Pairs of this part clamp two steel balls, each 7.5 mm across, to make a lockable joint in a bench stand's arm. One M4 screw midway between the balls pulls the pair together with 470 N; its 13.5 mm shank must pass both plates, the gap between them, a 0.6 mm washer floor and a 3.2 mm nut. The balls sit on necks of 4 to 4.4 mm, and from 7.4 mm beyond a ball's centre the arms thicken to as much as 13 mm. Each arm must swing at least 80° to either side between the plates, and each ball must hold 0.2 N m about the screw's axis at a friction of 0.18. Eight go into each stand, so 800,000 are needed a year, for indoor use with flux about.

The plate is a short beam: the balls push at its ends and the screw pulls at its middle. I put the balls 18.5 mm apart, so the moment is 235 × 9.25 = 2,170 N mm. With 11 mm of width, a 4.3 mm hole and 1.9 mm of thickness, the stress is about 540 MPa. That calls for C45 strip rolled hard, which yields at 550 MPa or more, and it leaves little margin.

Each seat is a 4.2 mm hole coined to a 105° cone, 5.0 mm at its mouth. The ball bears midway on the flank, on a 4.6 mm ring, and not on a punched edge. Each ball then holds 0.24 N m. The inner faces stay 5.6 mm apart, which clears the thickest neck by 0.6 mm a side, and the stack of 9.4 mm suits the screw.

The ends and sides lie within 6.5 mm of a ball's centre, so the arms swing past 90°. At this volume a progressive die pierces, coins and blanks the plate, which is then nickel plated.

The part in OpenSCAD (millimetres):

```openscad
// Joint plate.

$fn = 96;
eps = 0.01;

BALL_D = 7.5;
PLATE_L = 29;
PLATE_W = 11;
PLATE_T = 1.9;
PLATE_END_R = 9;
PLATE_CORNER_R = 3;
SEAT_PITCH = 18.5;
SEAT_D = 4.2;
SCREW_HOLE = 4.3;
DIE_ROLL = 0.4;
PLATE_GAP = 5.6;
SEAT_CONE = 105;  // each ball bears midway on the flank of a coined cone
SEAT_MOUTH = BALL_D / cos(SEAT_CONE / 2) - PLATE_GAP * tan(SEAT_CONE / 2);

module outline(inset = 0) {
    offset(r = PLATE_CORNER_R - inset)
        offset(delta = -PLATE_CORNER_R)
            intersection() {
                hull()
                    for (side = [-1, 1])
                        translate([side * (PLATE_L / 2 - PLATE_END_R), 0])
                            circle(r = PLATE_END_R, $fn = 192);
                square([PLATE_L + 1, PLATE_W], center = true);
            }
}

// plate with its top edge rounded by DIE_ROLL
module blank() {
    hull()
        for (a = [0 : 7.5 : 90])
            linear_extrude(height = PLATE_T - DIE_ROLL * (1 - sin(a)))
                outline(DIE_ROLL * (1 - cos(a)));
}

module through_hole(d) {
    translate([0, 0, -eps])
        cylinder(d = d, h = PLATE_T + 2 * eps);
}

// through hole with a conical mouth in the bottom face
module seat() {
    mouth_r = SEAT_MOUTH / 2 + eps * tan(SEAT_CONE / 2);
    through_hole(SEAT_D);
    translate([0, 0, -eps])
        cylinder(r1 = mouth_r, r2 = 0, h = mouth_r / tan(SEAT_CONE / 2));
}

module plate() {
    difference() {
        blank();
        for (side = [-1, 1])
            translate([side * SEAT_PITCH / 2, 0, 0])
                seat();
        through_hole(SCREW_HOLE);
    }
}

plate();
```
